- Carries the type, serial number and electrical data of an industrial robot, on the connector panel at its foot.
- Mounting: a flat, painted steel panel, 4 mm thick, standing upright. It has four M3 through threads at ±17 mm across and ±42 mm up, measured from the plate's centre. Screws must not stick out behind the panel, where cables run.
- Text needs a clear field of at least 40 x 70 mm.
- Room: 50 mm to each side of the centre and 80 mm up and down, before connectors and other screws begin.
- No load but its own weight; it is splashed and wiped for years.
- One per robot, 200 robots a year.

A label that is splashed and wiped for years should not rust at its edges or screw holes, so this one is aluminium 5052-H32, powder-coated black. Laser cutting suits the quantity, as it needs no tool.

The plate is 48 x 98 mm: the given screw pattern plus 7 mm on every side. Between the upper and lower screw heads this leaves a field about 78 mm high over the full width, more than the text needs. It also stays well inside the room on the panel.

The thickness is 1 mm. An M3 x 5 screw then fills the panel's 4 mm of thread and ends flush behind it, clear of the cables. The holes are 3.4 mm, which gives the four screws some play. The corners have a 3 mm radius, so they do not catch a cloth.

The model, in CadQuery:

```python
"""Rating plate."""

import cadquery as cq

CLEAR = 3.4  # M3


def corners(x, y):
    return [(x, y), (-x, y), (-x, -y), (x, -y)]


RATING = (48, 98)
RATING_SCREWS = corners(RATING[0] / 2 - 7, RATING[1] / 2 - 7)

# A plate on z = 0, with round holes
result = (
    cq.Workplane("XY")
    .box(*RATING, 1, centered=(True, True, False))
    .edges("|Z")
    .fillet(3)
    .pushPoints(RATING_SCREWS)
    .circle(CLEAR / 2)
    .cutThruAll()
)
```
